Close the back of a robot's shoulder casting. Take zero on the joint's horizontal axis, y pointing out of the back and z up.

The casting is about 105 mm wide and its top is near z = 51. A trim strip lies on its rim; your piece starts on the strip's outer face at y = 20.25, and the edge turns at the bottom with a 31 mm radius to run out at z = −47. The outside must carry on the casting's skin without a step.

The casting offers M3 threads along y at x, z = ±33, 34 and ±41.5, −30, starting at y = 17.75 for the upper pair and 19.5 for the lower, and ending at y = 10.

Inside, a 62 mm round circuit board lies at y = 30 with plugs to y = 35, and on the axis its leads arch out to y = 43.5. They must not be touched. Expect knocks and a leaning hand, no joint load. Service staff remove it. We build 200 a year.

Only hands and knocks load this shell, and its skin curves both ways. A mould isn't worth buying for 200 a year, so it is printed in PA12 powder and painted.

The wall is 2.5 mm. On the joint's axis the inside lies at about y = 47, which leaves roughly 3.5 mm beyond the arch of leads.

Four M3 × 16 screws hold it. Their heads sit at y = 27.5, at the bottom of 6.4 mm wells that open to the outside, so a key reaches them. The skin slopes away across each well, though, and the rim of a cap head, 3 mm high, would stand about 1 mm proud of it where a hand leans. The screws are therefore button heads (ISO 7380-1), 5.7 mm wide and 1.65 mm high, which stay below the skin and take a 2 mm key. About 7 mm of plastic lies under the upper heads and 4 mm under the lower ones, and the screw still finds at least 6 mm of thread in the casting. Each well runs in a column 9.4 mm wide, joined to the side wall, which passes the clamping force straight to the rim. Printing makes these wells and columns without slides or draft.

The part in FreeCAD (millimetres):

```python
"""Shoulder cover."""

import math
import FreeCAD as App
import Part
from FreeCAD import Vector

COVER_WALL = 2.5
CLEAR = {3: 3.4}
SHOULDER = dict(
    rows=((-52.5, -56, 52.5, -56, 52.5, 2, 2), (-52.5, -54.5, 52, -28, 53, 2, 2), (-52.5, -53, 50, -2, 53.5, 2, 2),
          (-52.6, -51.5, 46.5, 28.5, 53.5, 2.05, 2), (-52.8, -50, 43, 50, 52.5, 2.15, 2.1), (-53, -49, 22, 50.5, 52.5, 2.1, 2.2),
          (-53.1, -48, -3, 51, 51.5, 2.05, 2.2), (-53.3, -47, -30, 51, 49, 2, 2.15), (-53.5, -46, -53.5, 46, 46, 2, 2)),
    cover=(19, 32, -48.3), trim=2.5, screws=((33, 34), (41.5, -30)), screw_seat=27.5)
SHOULDER["screw_spots"] = [(side * x, z) for x, z in SHOULDER["screws"] for side in (1, -1)]
COVER_SCREW, COVER_POCKET, COLUMN_R = (3, 16), 6.4, 4.7  # button heads, ISO 7380-1: cap heads would stand proud of the skin


def faired(rows, s):
    """The row at s, from 0 to 1, on the cubic B-spline that the rows control."""
    padded = [[2 * a - b for a, b in zip(*rows[:2])], *rows, [2 * b - a for a, b in zip(*rows[-2:])]]
    k = min(max(int(s * (len(rows) - 1)), 0), len(rows) - 2)
    t = s * (len(rows) - 1) - k
    weights = ((1 - t) ** 3, 3 * t**3 - 6 * t * t + 4, -3 * t**3 + 3 * t * t + 3 * t + 1, t**3)
    return [sum(w * v for w, v in zip(weights, column)) / 6 for column in zip(*padded[k:k + 4])]


def oval(turn, fullness):
    """A point of the unit superellipse: fullness 2 is a circle, 3 is squarer."""
    c, s = math.cos(turn), math.sin(turn)
    r = (abs(c) ** fullness + abs(s) ** fullness) ** (-1 / fullness)
    return c * r, s * r


def half_outline(points):
    """A smooth curve that leaves the middle plane x = 0 square to it, and comes back likewise."""
    last = len(points) - 1
    # the slopes at the points that make a cubic spline with a knot at each point
    slopes, shares = [Vector(points[1].x * 1.01, 0, 0)], [0]
    for k in range(1, last):
        shares.append(1 / (4 - shares[-1]))
        slopes.append(((points[k + 1] - points[k - 1]) * 3 - slopes[-1]) * shares[-1])
    slopes.append(Vector(-points[-2].x * 1.01, 0, 0))
    for k in range(last - 1, 0, -1):
        slopes[k] = slopes[k] - slopes[k + 1] * shares[k]

    poles = [points[0], points[0] + slopes[0] / 3]
    poles += [points[k] * 2 + slopes[k] * (2 / 3) - points[k + 1] + slopes[k + 1] / 3 for k in range(1, last)]
    poles += [points[-1] - slopes[-1] / 3, points[-1]]
    curve = Part.BSplineCurve()
    curve.buildFromPolesMultsKnots(poles, [4] + [1] * (last - 1) + [4], [float(k) for k in range(last + 1)], False, 3)
    return curve.toShape()


def mirrored(shape):
    return shape.mirror(Vector(0, 0, 0), Vector(1, 0, 0))


def skinned(outlines, ends):
    """The solid inside a loft through half outlines, its mirror image, and the faces that close its ends."""
    side = Part.makeLoft([Part.Wire([edge]) for edge in outlines], False, False, False, 8).Faces[0]
    skin = Part.makeCompound([side, mirrored(side), *ends])
    skin.sewShape()
    return Part.makeSolid(skin.Shells[0])


def bent_body(rows, wall=0):
    """A housing's body, lofted through sections that fan out from inlet to outlet; with wall, the room inside it."""
    def spot(s, turn):
        inner_y, inner_z, outer_y, outer_z, half, *fullness = faired(rows, s)
        u, v = oval(turn, fullness[math.cos(turn) < 0])
        return Vector(v * half, (inner_y * (1 + u) + outer_y * (1 - u)) / 2, (inner_z * (1 + u) + outer_z * (1 - u)) / 2)

    def inside(s, turn):
        on = spot(s, turn)
        normal = (spot(s + 0.01, turn) - spot(s - 0.01, turn)).cross(spot(s, turn + 0.01) - spot(s, turn - 0.01))
        normal.normalize()
        square = (spot(s, 0) - spot(s, math.pi)).cross(Vector(1, 0, 0))
        square.normalize()
        flat = normal - square * normal.dot(square)
        length = flat.Length
        return on - flat * (math.copysign(wall, rows[0][1]) / length / max(length, 0.75))

    outlines = [half_outline([inside(k / 16, j * math.pi / 12) for j in range(13)]) for k in range(17)]
    return skinned(outlines, [Part.Face(Part.Wire([edge, mirrored(edge)])) for edge in (outlines[0], outlines[-1])])


def cover_side(h, beyond):
    """All that lies on the cover's side of its edge, from `beyond` past the middle of the trim."""
    y, radius, z = h["cover"]
    corner = Vector(0, y + beyond, z + beyond)
    block = Part.makeBox(140, 100, 150, Vector(-70, corner.y, corner.z))
    edges = [e for e in block.Edges if (e.CenterOfMass - corner).Length < 0.01]
    return block.makeFillet(radius - beyond, edges)


def columns(h):
    """The cover's screws stand in columns, tied to the wall."""
    out = []
    for x, z in h["screw_spots"]:
        middle = Vector(x, 0, z)
        way = Vector(x, 0, z).normalize()
        side = Vector(-way.z, 0, way.x) * COLUMN_R
        a, b = middle + side, middle - side
        c, d = b + way * 20, a + way * 20
        outline = Part.Wire([
            Part.Arc(a, middle - way * COLUMN_R, b).toShape(),
            Part.LineSegment(b, c).toShape(),
            Part.LineSegment(c, d).toShape(),
            Part.LineSegment(d, a).toShape(),
        ])
        out.append(Part.Face(outline).extrude(Vector(0, 70, 0)))
    return out


h = SHOULDER

cover = bent_body(h["rows"]).common(cover_side(h, h["trim"] / 2))
room = bent_body(h["rows"], COVER_WALL)
for column in columns(h):
    room = room.cut(column)
cover = cover.cut(room)
for x, z in h["screw_spots"]:
    seat = h["screw_seat"]
    cover = cover.cut(Part.makeCylinder(CLEAR[COVER_SCREW[0]] / 2, 12.5, Vector(x, seat - 12, z), Vector(0, 1, 0)))
    cover = cover.cut(Part.makeCylinder(COVER_POCKET / 2, 30, Vector(x, seat, z), Vector(0, 1, 0)))

result = cover
Part.show(result)
```
